Six high-voltage lines pass through this circuit board on their way to a chuck, with up to 2,000 V peak between neighbours. Surface insulation must be at least 4 mm a kilovolt. The datum is the middle of its six M3 insulating posts, which stand at x = ±46 and y = -62, 8 and 62 mm. The lines arrive on plugs at y = -52 and leave at y = -5, with live poles 15.24 mm apart and centred on x = 0. Low-voltage plugs sit at y = 61. Heat sinks on both sides leave 61 mm from the datum to the nearer one. The air is clean and dry, and 300 boards are needed each year.

Neighbouring lines need 2 x 4 = 8 mm of surface between them. The 15.24 mm pitch gives that on paper, but pads and parts use up much of it. So a 2 mm slot is cut between each pair of lanes, five in all.

Each slot is 76 mm long, from y = -60 to 16. It runs 8 mm past the incoming poles and 21 mm past the outgoing ones. Surface current must go round the end, which makes the shortest path between incoming pole centres about 22 mm instead of 15.24 mm.

The board is 1.6 mm FR4, 104 x 136 mm with 2 mm corners, etched, then routed and drilled. At 52 mm from centre to edge it keeps 9 mm of air to the nearer heat sink. Beyond the slots the low-voltage end stays whole, which also holds the lanes together. The six post holes are 3.2 mm.

CAD program (build123d, mm):

```python
"""Output board."""

from build123d import *

BOARD_T = 1.6
BOARD_HOLE = 3.2
BOARD_CORNER = 2
OUTPUT_SIZE = (104, 136)
OUTPUT_HOLES = [(x, y) for x in (-46, 46) for y in (-62, 8, 62)]
LANE_PITCH = 15.24
LANE_SLOT = (76, 2)
LANE_SLOT_Y = -22
LANE_X = [LANE_PITCH * (i - 2.5) for i in range(6)]
size = OUTPUT_SIZE
holes = OUTPUT_HOLES
t = BOARD_T
leads = ()
lead_d = 1.1
slots = [(x + LANE_PITCH / 2, LANE_SLOT_Y) for x in LANE_X[:-1]]
slot = LANE_SLOT

with BuildPart() as sheet:
    with BuildSketch():
        RectangleRounded(*size, BOARD_CORNER)
        for p, d in [(p, BOARD_HOLE) for p in holes] + [(p, lead_d) for p in leads]:
            with Locations(p):
                Circle(d / 2, mode=Mode.SUBTRACT)
        for p in slots:
            with Locations(p):
                SlotOverall(*slot, rotation=90, mode=Mode.SUBTRACT)
    extrude(amount=t)

result = sheet.part
```
